- Holds a depth camera on the deck of a robot car that runs into walls.
- Datum: the camera's screw axis where it meets the deck's top face; y rearward, z up, in mm.
- Camera foot: underside at z 5, from y -29 to 7. Its section is 60 wide and 15 high with fully round ends, and it has a 1/4-20 socket, 8 deep.
- The camera's screw, 12.7 long, comes from below through the 2 mm deck.
- Deck holes for M3 screws, also from below: (±17, -2.5).
- Other screw heads stand 3 above the deck at (±30, -25.5).
- The foot must not turn when the camera is knocked sideways.
- Load: 30 N at 32.5 above the foot's underside, in any direction.
- Required: 1,500 a year, for indoor use.

The foot has to stand clear of the deck's screw heads and keep its heading. A single screw can't do the second, so the seat has a trough that grips the foot's round ends.

It is a block 60 x 20 x 8.5 of 6061-T6, sawn from flat bar. The trough runs straight through, so one milling set-up makes it. Its floor is 5 thick and its lips rise 3.5 beside the foot. About 0.13 a side remains at their tops, which lets the camera turn by less than 1°.

A rearward knock tips the foot about its rear edge, 7 behind the screw: 30 x 32.5 / 7 = 140 N on the screw. The screw's hole is 7, to allow for position errors, and leaves 4 of metal behind it. With 7 of seat and deck to pass, the screw enters the socket by 5.7.

The two M3 holes are tapped through the floor. Two 3 mm holes also run fore and aft near the ends. The finish is black anodising.

The part in FreeCAD (millimetres):

```python
"""Camera seat. The origin is in the middle of its underside, 2.5 ahead of the camera's screw axis.

The _Y and _Z constants and SEAT_SCREWS are places on the whole car."""

import FreeCAD as App
import Part
from FreeCAD import Vector

SHEET = 2.0
BELLY_Z = 17.5
LOWER_POST = 48.0
DECK_Z = BELLY_Z + SHEET + LOWER_POST
DECK_TOP = DECK_Z + SHEET


def paired(*points):
    """Each point on the right side, then on the left."""
    return [(side * x, y) for x, y in points for side in (-1, 1)]


FOOT_W = 60.0
FOOT_H = 15.0
FOOT_Z = 82.0
MOUNT_Y = -44.0  # the camera's tripod socket
MOUNT_HOLE = 7.0  # through deck and seat
SEAT_Y = -46.5
SEAT_L = 20.0
SEAT_H = 8.5
SEAT_FLOOR = FOOT_Z - FOOT_H / 2 - DECK_TOP
SEAT_TROUGH = (58.4, 5.0)  # width and corner radius: its lips keep the foot from turning
SEAT_PORTS = paired((26.8, 3.1))
SEAT_SCREWS = paired((17, SEAT_Y))


def rod(d, z0, z1, points=((0, 0),)):
    return [Part.makeCylinder(d / 2, z1 - z0, Vector(x, y, z0)) for x, y in points]


def shifted(points, x, y):
    return [(u + x, v + y) for u, v in points]


seat = Part.makeBox(FOOT_W, SEAT_L, SEAT_H, Vector(-FOOT_W / 2, -SEAT_L / 2, 0))

trough = Part.makeBox(
    SEAT_TROUGH[0], SEAT_L + 2, FOOT_H, Vector(-SEAT_TROUGH[0] / 2, -SEAT_L / 2 - 1, SEAT_FLOOR)
)
long_edges = [e for e in trough.Edges if e.BoundBox.YLength > SEAT_L]
trough = trough.makeFillet(SEAT_TROUGH[1], long_edges)

cuts = [trough]
cuts += [
    Part.makeCylinder(3 / 2, SEAT_L, Vector(x, -SEAT_L / 2, z), Vector(0, 1, 0))
    for x, z in SEAT_PORTS
]
cuts += rod(MOUNT_HOLE, 0, SEAT_H, [(0, MOUNT_Y - SEAT_Y)])
cuts += rod(3, 0, SEAT_H, shifted(SEAT_SCREWS, 0, -SEAT_Y))

for tool in cuts:
    seat = seat.cut(tool)

result = seat.removeSplitter()
Part.show(result)
```
